- A ceramic plate, 16.8 x 31 x 0.63 mm, carries mains circuits on its upper face. This part makes its lower face solderable to a copper base plate.
- The copper on the upper face is 0.3 mm thick and keeps within 14.8 x 29 mm, centred.
- 32 W passes straight through.
- The base plate is earthed. Under the gel that fills the space, the way from the upper copper round the ceramic's edge to earthed metal must be 1.5 mm or more.
- The stack heats to about 120 °C and cools again in service.
- Needed: 50,000 a year.

Ceramic does not take soft solder, so a copper foil is brazed under it with an active filler. Oxygen-free copper suits the furnace.

The foil is 0.3 mm thick, like the copper above. Copper shrinks more than ceramic on cooling, and a foil on one face only would bow the plate; matching thickness largely balances the pull.

It measures 14.8 x 29 mm, which leaves a bare margin of 1 mm all round. That keeps filler and solder off the ceramic's edge. The thickness also lifts the ceramic off the base plate, so the way from the upper copper to earth is 1 + 0.63 + 0.3 = 1.9 mm.

The corners have a 0.5 mm radius. A flat outline like this is blanked from foil.

The model, in build123d:

```python
"""Copper backing."""

from build123d import *

M4_CLEAR = 4.5
CORNER_R = 0.5  # corners of stamped outlines
CERAMIC = (16.8, 31, 0.63)
FOIL_T = 0.3
MARGIN = 1
BACKING = (CERAMIC[0] - 2 * MARGIN, CERAMIC[1] - 2 * MARGIN)
size = BACKING
thickness = FOIL_T
radius = CORNER_R
holes = ()

with BuildPart() as part:
    with BuildSketch():
        RectangleRounded(*size, radius)
        if holes:
            with Locations(*holes):
                Circle(M4_CLEAR / 2, mode=Mode.SUBTRACT)
    extrude(amount=thickness)

result = part.part
```
